This part joins a reducer's turning hub to the arm of a robot above it. Heights are from the hub's top face, on the joint's axis.

- Hub: Ø85, with sixteen M4 threads 10 deep on Ø77. An O-ring of 66 mm bore and 1.5 mm cord lies in its top and needs a flat face.
- Arm: a Ø90 H7 bore opens at height −4 and ends on a seat at +18. The seat has matching clearance holes for M4 and, midway between two of them, one Ø5.1 hole for a Ø5 dowel, all on Ø77. A Ø18 hole through it on the axis leaves room for the head of the plug named below.
- Fixed screw heads on Ø102 reach up to −10; keep dirt off them.
- An M12 x 1.5 plug, 8 mm long, closes the grease room on the axis. A screw with a Ø8.5 head below must be reachable through its hole.
- Peak torque 137 N m, tilting moment about 110 N m.
- Arm and hub must stay coaxial and parallel.
- Yearly need: 3,000.

All the working faces are round and share one axis, so the flange is turned from 6061-T6 bar in two chuckings, then drilled, reamed and anodised.

A Ø89.97 hub fills the arm's bore and meets its seat 18 mm above the reducer. Below, a Ø85 pocket 9 mm deep centres the part on the reducer's hub. Sixteen plain Ø4.5 holes let long screws clamp arm, flange and reducer together. At 137 N m each screw's share is 137 / 0.0385 / 16 = 222 N, carried by friction. The Ø5 dowel, 6 mm deep, only sets the angle.

Inside, a Ø63 hollow lightens the piece. It stops there because the O-ring begins at 66 mm and needs flat metal. The 8 mm roof above it takes the grease plug, and the Ø8.5 screw head passes the same hole.

A thin Ø108 disc at the foot runs 1 mm above the fixed screw heads and shields them, all but the outer 0.5 mm: the Ø7 heads reach out to Ø109. Their sockets lie well under the disc, but to keep dirt off the whole heads it must grow to Ø110.

The part in CadQuery (millimetres):

```python
"""J1 output flange.

z = 0 is the disc's underside, 9 mm below the hub's top face. BASE_TOP, ARM_Z, OUTPUT_Z and the heights worked out from them count from the robot's table.
"""

import math
import cadquery as cq

CLEAR = {3: 3.4, 4: 4.5, 5: 5.5, 6: 6.6}
PIN_D = 5
PIN_DEPTH = 6
PIN_DRILL = 4.8
PLAY = 0.03
BREAK = 0.5
STOCK = 0.5
GEAR25 = dict(od=110, ring=22, circle=102, hub=85, high=36, hub_circle=77, screw=4, cup=63, seal=88)  # silk hat strain wave unit, size 25
GEAR20 = dict(od=90, ring=21, circle=84, hub=70, high=31, hub_circle=62, screw=3, cup=51, seal=72)  # the same, size 20
BASE_TOP = 156
RING_T = 10
RING_TOP = BASE_TOP + RING_T
GEAR1_Z = RING_TOP - GEAR25["ring"]
OUTPUT_D, OUTPUT_Z = 108, 171
PLUG_D = 12
PLUG_L = 8
ARM_H = 53
ARM_Z = 176
ARM_WEB = 10
ARM_MID = ARM_Z + ARM_H / 2
WEB_UNDER = ARM_MID - ARM_WEB / 2 + STOCK
ARM_BORE = GEAR20["od"]


def polar(r, degrees, x=0):
    return x + r * math.cos(math.radians(degrees)), r * math.sin(math.radians(degrees))


def circle_of(d, count, start=0, x=0):
    return [polar(d / 2, start + 360 * k / count, x) for k in range(count)]


HUB1_SCREWS = circle_of(GEAR25["hub_circle"], 16, 11.25)
ARM_DOWEL = (GEAR25["hub_circle"] / 2, 0)


def reamed(body, points, depth):
    """A blind dowel hole at each point, with the drill a little deeper."""
    return body.pushPoints(points).hole(PIN_D, depth).pushPoints(points).hole(PIN_DRILL, depth + 1.5)


def turned(outline):
    """A solid of revolution about z through the points (radius, z)."""
    return cq.Workplane("XZ").polyline(outline).close().revolve(360, (0, 0), (0, 1))


def output_outline():
    disc, hub, pocket, room, c = OUTPUT_D / 2, (ARM_BORE - PLAY) / 2, GEAR25["hub"] / 2, GEAR25["cup"] / 2, BREAK
    rim, seat, high = ARM_Z - 0.3 - OUTPUT_Z, GEAR1_Z + GEAR25["high"] - OUTPUT_Z, WEB_UNDER - OUTPUT_Z
    return [(pocket + c, 0), (disc - c, 0), (disc, c), (disc, rim), (hub, rim), (hub, high - c), (hub - c, high), (PLUG_D / 2, high), (PLUG_D / 2, high - PLUG_L), (room, high - PLUG_L), (room, seat), (pocket, seat), (pocket, c)]


flange = (
    turned(output_outline())
    .faces(">Z")
    .workplane(origin=(0, 0, 0))
    .pushPoints(HUB1_SCREWS)
    .hole(CLEAR[4])
)
flange = reamed(flange, [ARM_DOWEL], PIN_DEPTH)

result = flange
```
